The camera head of an explosion-proof robot stands on a pedestal full of live parts. This plate closes the pedestal and carries the head.

Datum: pan axis, pedestal's top face.
- Pedestal: bore 220 H7, outside 244, 4 mm dowel at (116, 0).
- Above: a neck with a foot of 150, seated 8 up. Its pilot of 79.95 reaches down through the plate. Four M8 threads on a 100 circle, at 45° to X, screwed from below. A 5.5 mm gas way at (-50, 0).
- Below, 19 down: a worm drive, M5 at (-20, 55) and (8, 55), 4 mm dowel at (21, 55); a hanger, M5 at (±18, -58).
- Test pressure 12 bar from below.
- Flameproof joints: 12.5 mm of unbroken land, diametral gap 0.15 at most, and a seal against water.
- The head must come back to the same heading after removal.
- 100 a year.

At 12 bar the plate is pushed up with 1.2 × π/4 × 220² = 45.6 kN. Sixteen M6 on a 232 circle share that at 142 MPa each. The plate is 27 mm thick, as its neighbours ask, and its rim over the pedestal is 8. The push acts about 6 mm inside the screws and bends the rim with roughly 37 MPa, so 6061-T6 will do.

The flame path is the spigot. It is turned to g6 and gauged, with a nominal gap of 0.05. Its O-ring sits near the top, which leaves 13.65 mm of plain land below. A second O-ring lies in the upper face under the neck, 12.75 mm outside the M8 holes. The M5 threads are blind, so they open no way through.

The spigot centres the plate. The dowel must only set the heading, so it runs in a radial slot of 4 × 6 and cannot fight the spigot.

CAD program (CadQuery, mm):

```python
"""Pan plate, about the pan axis. Heights count from the ground: the pedestal's top face lies at z = 579."""

import cadquery as cq

SPIGOT_GAP = 0.05  # of a fixed flameproof spigot, fine-turned to H7/g6 and gauged: 0.09 at most, where 0.15 is allowed
LEAD = 0.5  # lead-in chamfer
PITCH = {3: 0.5, 4: 0.7, 5: 0.8, 6: 1, 8: 1.25, 10: 1.5}
CLEAR = {3: 3.4, 4: 4.5, 5: 5.5, 6: 6.6, 8: 9, 10: 11}
RING_CORD, RING_GROOVE, FACE_GROOVE = 2, (2.7, 1.6), (2.5, 1.6)  # O-rings, squeezed 20 %; width and depth of their grooves
DOWEL_D = 4
FOOT_RING = 135
PEDESTAL_D = 244
PEDESTAL_BORE = 220
PEDESTAL_TOP = 579
PLATE_RING_Z = 575.5
PLATE_SCREW_COUNT = 16
DOWEL_SLOT = 6  # length of the pan plate's radial slot: its spigot centres it, and the dowel only clocks it
PAN_FACE_Z, NECK_Z, NECK_PILOT, NECK_PCD = 560, 587, 80, 100
BREATHER_WAY = (-NECK_PCD / 2, 0)
WORM_MODULE = 1.25
WORM_D = 17.5
WHEEL_TEETH = 50
WORM_CENTRES = (WORM_D + WORM_MODULE * WHEEL_TEETH) / 2
WORM_MID = 40
WORM_SCREWS, WORM_PIVOT = [(15, 20), (15, 48)], (15, 61)  # the bracket swings into mesh about its dowel
HANGER_SPOTS = [(-18, -58), (18, -58)]


def ring_groove(d, bore, z):
    """Corners of an O-ring's groove, upward along a spigot d that enters a bore."""
    w, deep = RING_GROOVE
    return [(d, z - w / 2), (bore - 2 * deep, z - w / 2), (bore - 2 * deep, z + w / 2), (d, z + w / 2)]


PLATE_DOWEL = ((PEDESTAL_D + PEDESTAL_BORE) / 4, 0)


def on_worm_face(spots):
    """Places in the worm bracket's base, as (along the worm from the wheel's centre, from the wheel's axis)."""
    return [(z - WORM_MID, x + WORM_CENTRES) for x, z in spots]


pilot = PEDESTAL_BORE - SPIGOT_GAP
corners = [
    (NECK_PILOT, PAN_FACE_Z),
    (pilot, PAN_FACE_Z),
    *ring_groove(pilot, PEDESTAL_BORE, PLATE_RING_Z),
    (pilot, PEDESTAL_TOP),
    (PEDESTAL_D, PEDESTAL_TOP),
    (PEDESTAL_D, NECK_Z),
    (NECK_PILOT, NECK_Z),
]
part = (
    cq.Workplane("XZ")
    .polyline([(d / 2, z) for d, z in corners])
    .close()
    .revolve(360, (0, 0, 0), (0, 1, 0))
)
part = part.faces(">Z").edges().chamfer(LEAD)
part = part.faces("<Z").edges(cq.selectors.RadiusNthSelector(-1)).chamfer(LEAD)

# Upper face: O-ring groove, breather, neck screws, plate screws and dowel slot
part = (
    part.copyWorkplane(cq.Workplane("XY", origin=(0, 0, NECK_Z)))
    .circle((FOOT_RING + RING_CORD + FACE_GROOVE[0]) / 2)
    .circle((FOOT_RING + RING_CORD - FACE_GROOVE[0]) / 2)
    .cutBlind(-FACE_GROOVE[1])
    .pushPoints([BREATHER_WAY])
    .hole(CLEAR[5])
    .polarArray(NECK_PCD / 2, 45, 360, 4)
    .hole(CLEAR[8])
    .polarArray((PEDESTAL_D + PEDESTAL_BORE) / 4, 180 / PLATE_SCREW_COUNT, 360, PLATE_SCREW_COUNT)
    .hole(CLEAR[6])
    .pushPoints([PLATE_DOWEL])
    .slot2D(DOWEL_SLOT, DOWEL_D)
    .cutBlind(PEDESTAL_TOP - NECK_Z)
)

# Pan face: screw head recesses, blind M5 threads with core holes two pitches deeper, and the worm bracket's dowel
taps = on_worm_face(WORM_SCREWS) + HANGER_SPOTS
part = (
    part.copyWorkplane(cq.Workplane("XY", origin=(0, 0, PAN_FACE_Z)))
    .polarArray(NECK_PCD / 2, 45, 360, 4)
    .circle(14 / 2)
    .cutBlind(8.5)
    .pushPoints(taps)
    .circle(5 / 2)
    .cutBlind(14)
    .pushPoints(taps)
    .circle(round(5 - PITCH[5], 1) / 2)
    .cutBlind(14 + 2 * PITCH[5])
    .pushPoints(on_worm_face([WORM_PIVOT]))
    .circle(DOWEL_D / 2)
    .cutBlind(7)
)

result = part
```
